- Job: closes the lower end of a valve's air cylinder and carries the bumper on which the piston lands.
- Datum: the upper face of the circlip that holds the cap from below (DIN 472, 42 mm).
- Cylinder: 42 mm for the first 2.05 mm above the datum, then a 45° step in to 41.3 mm.
- Closing air enters from a ring gallery, 8.75 to 13.75 mm above the datum. It must reach the piston's underside.
- Piston: 41 mm across; it must stop 13.25 mm above the datum.
- Bumper: polyurethane, 28 mm across and 3 mm thick, glued on.
- Seal: O-ring of 2.62 mm cord.
- Load: 9 bar proof on 1,340 mm², 1,206 N downward. The piston lands with 684 N of air thrust at 6 bar.
- In use 50 °C. Caps come out for service.
- Volume: 800 a year.

The cap has to seal the bore, hold the bumper at the right height and leave the air a way in. It is a disc turned from 6061-T6, with no hole right through that could leak.

The foot is 41.9 mm across and 2 mm high. It fits the 42 mm mouth but not the bore above, so the cap stops at the step when pushed in and the circlip traps it from below. Air and piston both push down, onto the circlip.

Above the foot the disc is 41.2 mm across. Its groove, 36.9 mm at the root, squeezes the O-ring by 16%. The top edge is chamfered to enter the bore.

From 9 mm upward only a 32 mm boss continues. It leaves a ring at least 4.65 mm wide, through which air from the gallery reaches the piston. The boss ends at 11.25 mm. A recess 1 mm deep and 28.4 mm across centres the bumper for gluing and puts its top at 13.25 mm.

For service, a screw in the middle of the underside pulls the cap out. It turns into a blind M4 thread, 5 mm long, in a core hole 8 mm deep to the drill's tip. A plain flat underside would give no hold: with the circlip off, the O-ring still holds the cap inside the mouth, and the 0.05 mm gap round the foot lets no tool in; blowing it out with air would make it a projectile. The hole leaves 2.25 mm of metal below the bumper's recess, so there is still no way through for air.

CAD program (CadQuery, mm):

```python
"""Cylinder cap."""

import cadquery as cq

MOUTH = 42
CAP_D = 41.2
CAP_T = 9
CAP_BOSS = 32
CAP_H = 11.25
CAP_GROOVE = (36.9, 3.6, 3.5)
BUMPER_SEAT = 28.4
BUMPER_SINK = 1
PULL_HOLE = [(3.3, 0), (3.3, 7), (0, 8)]  # core of a blind M4 thread, 5 long, to pull the cap out by

CAP = [(CAP_BOSS, CAP_H), (CAP_BOSS, CAP_T), (CAP_D - 1, CAP_T), (CAP_D, CAP_T - 1), (CAP_D, 2.35),
       (MOUTH - 0.1, 2), (MOUTH - 0.1, 0)]

root, start, width = CAP_GROOVE
groove = (
    cq.Workplane("XY", origin=(0, 0, start))
    .circle(MOUTH / 2)
    .circle(root / 2)
    .extrude(width)
)

result = (
    cq.Workplane("XZ")
    .polyline([(d / 2, z) for d, z in [(0, CAP_H), *CAP, *PULL_HOLE]])
    .close()
    .revolve(360, (0, 0, 0), (0, 1, 0))
    .cut(groove)
    .faces(">Z")
    .workplane(origin=(0, 0, CAP_H))
    .circle(BUMPER_SEAT / 2)
    .cutBlind(-BUMPER_SINK)
)
```
